At the drive end of a 7 kg motor, this shield carries the front bearing and fixes the whole motor to the driven machine. Its mounting face is the datum, with distances rearward. The machine offers an IEC 71 B5 face: 160 mm flange, 110 F7 recess 4 mm deep, four M8 threads on 130 mm at 45 degrees, tightened from the motor side. The motor frame begins at 30 mm with a 104 mm bore and three M5 threads on a 122 mm circle at 30, 150 and 270 degrees. The bearing, 15 x 35 x 11, lies from 8 to 19 mm, and a 15 x 25 x 5 lip seal from 0.5 to 5.5 mm. The winding's coil ends come forward to 34 mm, up to 90 mm across. The motor is rated at 2.56 N m and IP54, and 1,000 a year are made.

One piece has to line up the machine, the bearing and the frame. It is die cast in A356 for low weight and turned from both sides.

The flange is 160 mm with a 110 mm spigot 3.5 mm high, so it does not bottom in the recess. Behind it a drum of about 112 mm, hollowed to 96 mm, clears the coil ends and finishes in a 103.97 mm spigot, 4 mm long, for the frame.

The bearing sits in a 44 mm hub with 4.5 mm of wall, on a 5 mm web, with the seal in a step in front of it.

Both sets of screws need room. The M5 screws enter from the mounting face, and their heads lie in counterbores 6.2 mm deep so that the face stays clear. The 10 mm holes for the M8 screws have 17 mm spot faces behind the flange, which just pass the drum.

CAD program (OpenSCAD, mm):

```openscad
// Flange shield.

$fn = 180;
eps = 0.01;

FILLET = 3;
EDGE = 0.5;                                 // broken edges
CENTRING = 0.03;
FLANGE_D = 160;
FLANGE_T = 9;
FLANGE_CIRCLE = 130;
REGISTER_D = 110;
DIE_DRAFT = 2;                              // gravity die castings
SKIN = 1.5;
SPIGOT_H = 3.5;
FLANGE_HOLE = 10;
SPOT_D = 17;                                // spot faces for the motor bolts
SPOT_Z = FLANGE_T - 1;
FRAME_D = 112;
FRAME_Z = 30;
LUG_CIRCLE = 122;
LUG_ANGLES = [30, 150, 270];
LUG_WAYS = [0, 180, 270];                   // the way in which each lug points, as on the frame
LUG_W = 12.5;
LUG_ROOT = 14;
TIE_HOLE = 5.5;
TIE_BORE = 9.5;
TIE_SINK = 6.2;
COWL_D = 135;
COWL_T = 1;
LUG_D = COWL_D - 2 * COWL_T - 0.4;          // across the lugs at the frame; the fan cowl, at the motor's other end, slides over the same size
BALL_BEARING = [15, 35, 11];                // ISO 15, 6202
MOTOR_SEAL = [15, 25, 5];                   // DIN 3760
SHIELD_WEB = 5;
SHIELD_ROOM = 96;
SHIELD_SPIGOT = 4;
SHIELD_HUB_D = 44;
SHIELD_HUB_L = 21;
SHOULDER_Z = 8;
SHIELD_BORES = [
    [BALL_BEARING[1] / 2 + EDGE + eps, SHIELD_HUB_L + eps],
    [BALL_BEARING[1] / 2, SHIELD_HUB_L - EDGE],
    [BALL_BEARING[1] / 2, SHOULDER_Z],
    [MOTOR_SEAL[1] / 2 + 2, SHOULDER_Z],
    [MOTOR_SEAL[1] / 2 + 2, SHOULDER_Z - 1.5],
    [MOTOR_SEAL[1] / 2 + EDGE, SHOULDER_Z - 1.5],
    [MOTOR_SEAL[1] / 2, SHOULDER_Z - 2.5],
    [MOTOR_SEAL[1] / 2, -SPIGOT_H]
];
STATOR_D = 104;

module flange_bolts() {
    for (a = [45 : 90 : 315])
        rotate([0, 0, a]) translate([FLANGE_CIRCLE / 2, 0, 0]) children();
}

module tie_screws() {
    for (a = LUG_ANGLES)
        rotate([0, 0, a]) translate([LUG_CIRCLE / 2, 0, 0]) children();
}

// What the die leaves open inside a shield: the room for the coil ends.
module shield_room() {
    top = FRAME_Z + SHIELD_SPIGOT + SKIN;
    room = SHIELD_ROOM / 2;
    hub = SHIELD_HUB_D / 2;
    offset(r = FILLET) offset(delta = -FILLET)
        polygon([
            [0, SHIELD_HUB_L], [hub, SHIELD_HUB_L],
            [hub + 1, SHIELD_WEB], [room - 1, SHIELD_WEB],
            [room, top], [room, top + FILLET], [0, top + FILLET]
        ]);
}

// The flange shield with its stock. It parts at the flange's face.
module flange_casting() {
    joint = FRAME_Z + SKIN;
    rim = FLANGE_D / 2 + SKIN;
    ring = REGISTER_D / 2;
    body = FRAME_D / 2;
    difference() {
        offset(r = -SKIN) offset(delta = SKIN)
            polygon([
                [0, 0], [ring - 7, 0],
                [ring - 5, -SPIGOT_H - SKIN], [ring + 1.2, -SPIGOT_H - SKIN],
                [ring + SKIN, -SKIN], [rim, -SKIN], [rim - 0.5, FLANGE_T],
                [body + 0.4, FLANGE_T], [body - 0.4, joint],
                [STATOR_D / 2 + SKIN, joint],
                [STATOR_D / 2 + 1.2, joint + SHIELD_SPIGOT],
                [0, joint + SHIELD_SPIGOT]
            ]);
        shield_room();
    }
}

// IEC 60072 FF130, spigot 110 j6
module turned() {
    spigot = REGISTER_D / 2;
    rim = FLANGE_D / 2;
    top = FRAME_Z + SHIELD_SPIGOT;
    r = (STATOR_D - CENTRING) / 2;          // the turned spigot that enters the frame
    polygon(concat(
        [[SHIELD_BORES[0][0], top]],
        SHIELD_BORES,
        [
            [spigot - EDGE, -SPIGOT_H], [spigot, EDGE - SPIGOT_H], [spigot, 0],
            [rim - EDGE, 0], [rim, EDGE],
            [rim, FRAME_Z], [r, FRAME_Z], [r, top - EDGE], [r - EDGE, top]
        ]
    ));
}

// Drafted lugs for the tie screws, rooted in the shield's wall.
module lugs() {
    z = FLANGE_T - 1;
    h = FRAME_Z - z;
    draft = h * tan(DIE_DRAFT);
    r = LUG_D / 2 + 0.8;
    translate([0, 0, z])
        difference() {
            intersection() {
                for (i = [0 : len(LUG_ANGLES) - 1])
                    translate(LUG_CIRCLE / 2 * [cos(LUG_ANGLES[i]), sin(LUG_ANGLES[i]), 0])
                        rotate([0, 0, LUG_WAYS[i]])
                            linear_extrude(height = h, scale = [1 - draft / LUG_ROOT, 1 - 2 * draft / LUG_W])
                                square([2 * LUG_ROOT, LUG_W], center = true);
                cylinder(h = h, r1 = r, r2 = r - draft);
            }
            translate([0, 0, -1]) cylinder(h = h + 2, r = SHIELD_ROOM / 2 + SKIN);
        }
}

difference() {
    union() {
        rotate_extrude()
            intersection() {
                flange_casting();
                turned();
            }
        lugs();
    }
    flange_bolts() {
        translate([0, 0, -1]) cylinder(h = FRAME_Z, d = FLANGE_HOLE);
        translate([0, 0, SPOT_Z]) cylinder(h = FRAME_Z - SPOT_Z + 1, d = SPOT_D);
    }
    tie_screws() {
        translate([0, 0, -1]) cylinder(h = FRAME_Z + 2, d = TIE_HOLE);
        translate([0, 0, -1]) cylinder(h = TIE_SINK + 1, d = TIE_BORE);
    }
}
```
